- Shields the top wafer of a cassette from fingers and particles. The operator must see the wafer through it, and it must not hold a static charge.
- Datum: middle of the cassette; x to the right, y to the rear; 276 mm deep.
- Aluminium side plates support it on ledges from x ±131.4 to ±139 mm, in grooves 10 mm high.
- Four M3 screw tips clamp it from above with about 50 N each, at x −135.9, y −114 and 120, and at x 135.9, y −75 and 120.
- An upright lock rod sweeps through its level within 35 mm of x 137.7, y −121.
- It must come out for cleaning.
- Water wash, drying at up to 70 °C.
- 500 a year.

Clear and free of static points to antistatic polycarbonate. I take 4 mm sheet and rout it; a laser would char the edges.

Heat sets the width. Polycarbonate grows about three times as much as aluminium, which over 277 mm and 50 °C makes a difference of some 0.6 mm. At 276.8 mm wide, the sheet has 1.2 mm between the groove walls and still lies 7 mm deep on each ledge.

The screws do not pass through it. Their tips stand in notches 0.5 mm deep and 5 mm wide, open to the edge. These keep the sheet from sliding out even if it creeps and the clamping fades, and leave 1 mm before and behind each tip for growth. With the screws backed off, it slides out.

The front right corner is cut away beyond x 85 and ahead of y −81, which leaves at least 5 mm around the sweeping rod. All notches are cut from the top, in the same set-up as the outline.

CAD program (FreeCAD, mm):

```python
"""Cover."""

import math

import FreeCAD as App
import Part
from FreeCAD import Vector

DEPTH = 276
FRONT, REAR = -DEPTH / 2, DEPTH / 2
SLOT_SPAN = 278
SLOT_DEPTH = 7.6
INNER_X = SLOT_SPAN / 2 - SLOT_DEPTH
COVER_T, COVER_W = 4, SLOT_SPAN - 1.2
CUT_X, CUT_Y, CUT_R, COVER_R = 85, -81, 8, 3
KEEPER_X, KEEPER_LEFT, KEEPER_RIGHT = 4.5, (-114, 120), (-75, 120)
KEEPERS = [(-INNER_X - KEEPER_X, y) for y in KEEPER_LEFT] + [(INNER_X + KEEPER_X, y) for y in KEEPER_RIGHT]
NOTCH_W, NOTCH_DEPTH = 5, 0.5


def rounded_outline(*corners):
    """A right-angled polygon from (x, y, radius) corners."""
    points = [Vector(x, y, 0) for x, y, _ in corners]
    arcs = []
    for i, (x, y, radius) in enumerate(corners):
        corner = points[i]
        back = (points[i - 1] - corner).normalize()
        ahead = (points[(i + 1) % len(points)] - corner).normalize()
        middle = corner + (back + ahead) * (radius * (1 - math.sqrt(0.5)))
        arcs.append((corner + back * radius, middle, corner + ahead * radius))
    edges = []
    for i, (start, middle, end) in enumerate(arcs):
        edges.append(Part.LineSegment(arcs[i - 1][2], start).toShape())
        edges.append(Part.Arc(start, middle, end).toShape())
    return Part.Face(Part.Wire(edges))


def cover_outline():
    edge = COVER_W / 2
    return rounded_outline((-edge, FRONT, COVER_R), (CUT_X, FRONT, CUT_R), (CUT_X, CUT_Y, COVER_R),
                           (edge, CUT_Y, COVER_R), (edge, REAR, COVER_R), (-edge, REAR, COVER_R))


def notch(x, y):
    """A round-ended notch from (x, y) out past the cover's edge."""
    side = x / abs(x)
    r = NOTCH_W / 2
    z = COVER_T - NOTCH_DEPTH
    outer = side * SLOT_SPAN / 2
    low, high = Vector(x, y - r, z), Vector(x, y + r, z)
    end = Part.Arc(low, Vector(x - side * r, y, z), high).toShape()
    sides = Part.makePolygon([high, Vector(outer, y + r, z), Vector(outer, y - r, z), low])
    return Part.Face(Part.Wire([end] + sides.Edges)).extrude(Vector(0, 0, COVER_T))


outline = cover_outline()
cover = outline.extrude(Vector(0, 0, COVER_T))
# notches for the screws' tips, with room to grow
for x, y in KEEPERS:
    cover = cover.cut(notch(x, y))

result = cover
Part.show(result)
```
